This part closes one side of a walking toy from below: it holds up the gearbox and locks a leg module's two plates.

Datum: x from the toy's middle, y from the cross shaft, z from the gearbox's underside, up positive.

1. Two pegs, 2.2 mm across, point down at x = 10, y = ±8 and end at z = -2.6. The gearbox's underside reaches out to x = 7.
2. The plates fill x = 26.95 to 28.95 and 34.55 to 36.55. Each has two notches open downward, from |y| = 5.7 to 9.4, with their roof at z = 0. A hook on the outer side reaches in to |y| = 8.7, with its ledge at z = -2.5.
3. Keep the inner plate from sliding along x.
4. A 1.1 mm lead passes at x = 11.7, just above z = 0. Keep it inside x = 13; moving pins start at 14.
5. Load: half of a 34 g gearbox, with jerks of five times its weight.
6. Fitted from below by a child's thumb, with no tools.
7. 200,000 a year.

Two pegs and four hooked notches have to close in one upward push. One ABS moulding does it: a 2 mm pad under the gearbox with two rails that reach through both plates.

The rails are round on top and flat below, 2.6 mm wide. The round side rides past the hooks and the flat lies on their ledges. Each rail springs inward 0.6 mm. With the inner plate's near face 13 mm from the pad, the strain is 1.5 × 2.6 × 0.6 / 13² = 1.4 % while the rail's end is free. That end, 9.6 mm further out, would swing in 0.6 + 9.6 × 1.5 × 0.6 / 13 = 1.3 mm, but the outer plate's notch leaves it 6.7 - 5.7 = 1.0 mm. It is bent back there, and a beam held at both places is strained 1.7 %. ABS bears about 2.5 % in a snap that is seldom worked.

Two collars on each rail stand either side of the inner plate with 0.15 mm of clearance each.

The peg holes are 2.6 mm, with three crush ribs that grip the peg by 0.08 mm over 1 mm of height. A plain press fit would need a closer hole; the ribs yield instead, at an estimated 13 N a peg. The hooks carry the load and the ribs only steady the pad.

A finger 3.5 mm high at x = 13 keeps the lead in.

The model, in build123d:

```python
"""Retainer. Its pad carries the gearbox; its two rails lie on the plates' hooks, and their collars hold the inner plate between them.

z = 0 is the cross shaft's axis, 11.4 above the gearbox's underside."""

import cmath
import math
from build123d import *

PLAY = 0.2  # clearance all round a peg in its hole
SLIP = 0.15  # clearance of a fit that only locates
CRUSH_GRIP, CRUSH_R, CRUSH_L = 0.08, 0.3, 1  # crush ribs of the fits that a thumb closes, 13 N a peg
DRAFT = 1
LEAD = 0.3  # lead-in chamfers
MODULE_X = 31.75
PLATE_IN = 2.8  # inner face of a plate
PLATE_FACE = 4.8  # top of the plate's rims
EDGE_R = 0.4
RAIL_AT = (8, -12.8)
RAIL_D = 2.6
RAIL_FLAT = 0.9
BOX_BOTTOM = -11.4
COLLAR_T = 1.2
POST_X = 10
POST_PEG = 2.2
PAD_IN, PAD_OUT, PAD_HALF, PAD_T = 4, 14, 11, 2
RAIL_COLLAR = 4.2
KEEPER_X, KEEPER = 13, (1.2, 4, 3.5)  # finger that keeps the motor's lead clear of the cranks


def unit(degrees):
    return cmath.rect(1, math.radians(degrees))


def xy(p):
    return p.real, p.imag


def post(at, d, start, end, draft=DRAFT):
    """A round boss or core pin along z, d across at start and drafted toward end."""
    tip = d / 2 - abs(end - start) * math.tan(math.radians(draft))
    with BuildPart() as pin:
        with BuildSketch(Plane((*at, 0), x_dir=(1, 0, 0), z_dir=(0, -1, 0))):
            Polygon(*[(0, start), (d / 2, start), (tip, end), (0, end)][::1 if end > start else -1], align=None)
        revolve(axis=Axis((*at, 0), (0, 0, 1)))
    return pin.part


def mouth(at, d, z, way, lead=LEAD):
    """The lead-in of a hole whose mouth lies at z and looks up (1) or down (-1)."""
    return post(at, d + 2 * lead, z, z - way * lead, 45)


def crush_ribs(at, circle, count, start, end):
    """Ribs along z with their middles on that circle; each has a lead-in beyond end."""
    with BuildPart() as ribs:
        for k in range(count):
            middle = xy(complex(*at) + circle / 2 * unit(360 * k / count))
            add(post(middle, 2 * CRUSH_R, start, end, 0))
            add(post(middle, 2 * CRUSH_R, end, end + math.copysign(EDGE_R, end - start), 30))
    return ribs.solids()


def rod_along_x(y, z, steps):
    """A round arm along x; steps are (x, radius) along its outline."""
    with BuildPart() as arm:
        with BuildSketch(Plane((0, y, z))):
            Polygon((steps[-1][0], 0), *steps[::-1], (steps[0][0], 0), align=None)
        revolve(axis=Axis((0, y, z), (1, 0, 0)))
    return arm.part


rail_y, rail_z = RAIL_AT
collars = (MODULE_X - PLATE_FACE - SLIP - COLLAR_T, MODULE_X - PLATE_IN + SLIP)
with BuildPart() as retainer:
    with BuildSketch(Plane.XY.offset(BOX_BOTTOM)):
        with Locations(((PAD_IN + PAD_OUT) / 2, 0)):
            RectangleRounded(PAD_OUT - PAD_IN, 2 * PAD_HALF, PAD_T)
    extrude(amount=-PAD_T)
    with BuildSketch(Plane.XY.offset(BOX_BOTTOM)):
        with Locations((KEEPER_X, 0)):
            RectangleRounded(*KEEPER[:2], EDGE_R)
    extrude(amount=KEEPER[2], taper=DRAFT)
    for y in (rail_y, -rail_y):
        with BuildSketch(Plane.YZ.offset(PAD_OUT - PAD_T)):
            with Locations((y, rail_z)):
                Circle(RAIL_D / 2)
                Rectangle(2 * RAIL_D, RAIL_D, align=(Align.CENTER, Align.MIN), mode=Mode.INTERSECT)
                Rectangle(RAIL_D, RAIL_FLAT, align=(Align.CENTER, Align.MAX))
        extrude(amount=MODULE_X + PLATE_FACE - PAD_OUT + PAD_T)
        add([rod_along_x(y, rail_z, [(x, RAIL_COLLAR / 2), (x + COLLAR_T, RAIL_COLLAR / 2)]) for x in collars])
        with Locations((POST_X, y, rail_z)):
            Hole(POST_PEG / 2 + PLAY)
        add(mouth((POST_X, y), POST_PEG + 2 * PLAY, BOX_BOTTOM, 1), mode=Mode.SUBTRACT)
        add(crush_ribs((POST_X, y), POST_PEG - CRUSH_GRIP + 2 * CRUSH_R, 3, BOX_BOTTOM - PAD_T, BOX_BOTTOM - PAD_T + CRUSH_L))

result = retainer.part
```
